Where a robot's cable conduit ends, a split rubber bush 41 mm across and 28 mm long grips it. Your part holds that bush down on a flat seat. The bush's axis lies 20 mm above the seat. Two M5 holes are tapped into the seat, 26 mm to either side of that axis. One of the seats is only 5 mm thick, the other is a cast rib 16 mm wide. The tighter place is a window 72 mm wide, with a sheet cover 47 mm above the seat. A free loop of conduit 710 mm long hangs from the clamp and tugs at it each time the shoulder swings. It must come off with a hex key for a cable change. Each product has four, so we need 800 a year.

Think of a saddle: an arch over the bush with a leg and a screw on each side. It is milled from 6061-T6 flat bar, which is stiff enough to press the bush evenly and needs no tool of its own.

The arch has a 20 mm radius round the bush's axis. The bush is 41 mm across, so the 40 mm opening squeezes it by 1 mm and its split closes on the conduit. The clamp is 66 mm wide, 3 mm clear of the window on each side, and 45 mm high, 2 mm under the cover, with 5 mm of metal over the arch. It is 20 mm long, enough to cover most of the bush.

The screw heads sit in 15 mm deep counterbores. That leaves 30 mm under the head, so a 35 mm screw fills the thin seat's thread. The legs are 13 mm wide at the foot.

The model, in build123d:

```python
"""Harness clamp. The seat is the plane y = 0 and Y points up from it; the bush's axis runs along Z at x = 0, y = 20."""

import math
from build123d import *

CLEARANCE = {3: 3.4, 4: 4.5, 5: 5.5, 6: 6.6, 8: 9, 10: 11, 12: 13.5, 16: 18}
COUNTERBORE = {3: 6.5, 4: 8, 5: 9.5, 6: 11, 8: 14.5, 10: 17.5, 12: 20, 16: 30}
CUT = Mode.SUBTRACT
CENTRE = ((0, 0),)


def spot(axis, w, u=0, v=0):
    return Vector({"X": (w, u, v), "Y": (u, w, v), "Z": (u, v, w)}[axis])


def polar(r, angle, centre=(0, 0)):
    return centre[0] + r * math.cos(math.radians(angle)), centre[1] + r * math.sin(math.radians(angle))


def bearing_of(a, b):
    return math.degrees(math.atan2(b[1] - a[1], b[0] - a[0]))


def grid(us, vs):
    return [(u, v) for u in us for v in vs]


def flank(a, b):
    """The outward direction of the straight that runs from circle a to circle b."""
    return bearing_of(a, b) - math.degrees(math.acos((a[2] - b[2]) / math.dist(a[:2], b[:2])))


def arcs(circles):
    """Start, middle and end of the arc that the outline makes on each of its circles."""
    found = []
    for a, b, c in zip(circles[-1:] + circles[:-1], circles, circles[1:] + circles[:1]):
        sweep_angle = (flank(b, c) - flank(a, b)) % math.copysign(360, b[2])
        found.append([polar(b[2], flank(a, b) + sweep_angle * t, b) for t in (0, 0.5, 1)])
    return found


def profile(axis, w, circles):
    bows = [[spot(axis, w, *p) for p in arc] for arc in arcs(circles)]
    return Face(Wire([edge for a, b in zip(bows, bows[1:] + bows[:1]) for edge in (Edge.make_three_point_arc(*a), Edge.make_line(a[2], b[0]))]))


def slab(axis, circles, a, b, mode=Mode.ADD):
    """A rounded outline, extruded from a to b."""
    extrude(profile(axis, a, circles), abs(b - a), dir=spot(axis, b - a).normalized(), mode=mode)


def turned(axis, points, at=CENTRE, mode=Mode.ADD):
    """A section of points (diameter, w) or (diameter, w, radius), revolved about the axis at each place."""
    section = Face(Wire.make_polygon([spot(axis, w, d / 2) for d, w, *_ in points]))
    for d, w, radius in (p for p in points if len(p) == 3):
        section = section.fillet_2d(radius, section.vertices().sort_by_distance(spot(axis, w, d / 2))[:1])
    with Locations([spot(axis, 0, *p) for p in at]):
        add(Solid.revolve(section, 360, Axis((0, 0, 0), spot(axis, 1))), mode=mode)


def counterbored(axis, m, mouth, under_head, end, at, wide=None):
    wide = wide or COUNTERBORE[m]
    turned(axis, [(0, mouth), (wide, mouth), (wide, under_head), (CLEARANCE[m], under_head), (CLEARANCE[m], end), (0, end)], at, CUT)


SLEEVE_D = 40
CLAMP, CLAMP_SCREWS, CLAMP_SEAT = (66, 45, 20), (-26, 26), 30
CLAMP_OUTLINE = [(1 - CLAMP[0] / 2, 1, 1), (-1 - SLEEVE_D / 2, 1, 1), (0, SLEEVE_D / 2, -SLEEVE_D / 2), (1 + SLEEVE_D / 2, 1, 1), (CLAMP[0] / 2 - 1, 1, 1),
                 (CLAMP[0] / 2 - 2, CLAMP[1] - 2, 2), (2 - CLAMP[0] / 2, CLAMP[1] - 2, 2)]

_, high, thick = CLAMP
with BuildPart() as piece:
    slab("Z", CLAMP_OUTLINE, 0, thick)
    counterbored("Y", 5, high, CLAMP_SEAT, 0, grid(CLAMP_SCREWS, [thick / 2]))

result = piece.part
```
